The front rail under a sliding kitchen worktop. Its lower part shows, and the cook draws the worktop forward by it with up to 50 N. 300 a year.

Datum: the middle of the rail's underside; y rearward.
- Two end rails at x = ±485 and two bearers at x = ±165 meet its rear face. Each is 24 thick and 39.5 high, with a tenon 7.8 thick, 21.5 high and 16 long at mid-height.
- A plywood deck, 994 wide, lies on top at z = 39.5. Three 3 mm screws come down through it at x = 0 and ±380, 14 mm into the rail.
- The worktop's steel rim hangs 11.5 in front, down to z = 24.5.
- Below the middle, a cupboard door's upper edge leaves 37 mm for the hand.
- 200 N may press on the worktop's front edge midway between the bearers.
- Wiped with wet cloths.

The hand needs a hold that doesn't stick out, so I put it underneath: a groove 280 long, 12 wide and 8 mm deep in the lower edge. It lies between the bearers' mortises, which start at x = ±161, and leaves 6 mm of wood in front of the fingers. The lower front edge is rounded to 4 mm, because it is seen and touched.

The rail is maple, 994 x 24 x 39.5 mm. Between the bearers, 200 N x 330 / 4 gives 16.5 Nm. Counting only the 31.5 mm above the groove, the stress is about 4 MPa, so stiffness and joints decide the section and not strength.

The four mortises are 8 mm wide, 17 deep and round-ended, as the router leaves them, and the tenons' corners locate in the round ends. Three pilot holes from above take the deck's screws. Varnish keeps out the wet.

CAD program (CadQuery, mm):

```python
"""Front underframe rail, with a rounded lower edge, and a groove behind it for the fingers.

The origin is the middle of the rail, 19.75 above the middle of its underside.
"""

from math import sqrt
import cadquery as cq

PLAY = 0.2
UNDER_JOINT = (8, 16, 9)
EDGE_R = 4
LONG = (3, 20)
TOP_H = 46.5
PAN_T = 1
CORE_T = 6
UNDER_W = 994
UNDER_RAIL = 24
UNDER_H = TOP_H - PAN_T - CORE_T
END_X = (UNDER_W - UNDER_RAIL) / 2
BEARER_X = 165
FINGER_GROOVE = (280, 12, 8)
CORE_PITCH = 380
SIDES = (-1, 1)


def pilots(plane, points, screw):
    return plane.pushPoints(points).circle(round(0.7 * screw[0], 1) / 2).extrude(-(screw[1] + 0.5))


def mortises(plane, points, width, joint):
    """Round-ended mortises, whose ends locate the tenon of a member of that width."""
    thick, length, shoulder = joint
    centers = width - 2 * shoulder + PLAY - sqrt(thick ** 2 - (thick - PLAY) ** 2)
    return plane.pushPoints(points).slot2D(centers + thick, thick, 90).extrude(length + 1)


CORE_SCREWS = [(x, 0) for x in (-CORE_PITCH, 0, CORE_PITCH)]


def mortised_rail():
    back = cq.Workplane("XZ", origin=(0, UNDER_RAIL / 2, 0))
    core_top = cq.Workplane("XY", origin=(0, 0, UNDER_H / 2 + CORE_T))
    return (
        cq.Workplane("XY")
        .box(UNDER_W, UNDER_RAIL, UNDER_H)
        .cut(mortises(back, [(s * x, 0) for s in SIDES for x in (BEARER_X, END_X)], UNDER_H, UNDER_JOINT))
        .cut(pilots(core_top, CORE_SCREWS, LONG))
    )


groove = (
    cq.Workplane("XY", origin=(0, 0, -UNDER_H / 2))
    .slot2D(*FINGER_GROOVE[:2])
    .extrude(FINGER_GROOVE[2])
)

result = mortised_rail().faces("<Z").edges("<Y").fillet(EDGE_R).cut(groove)
```
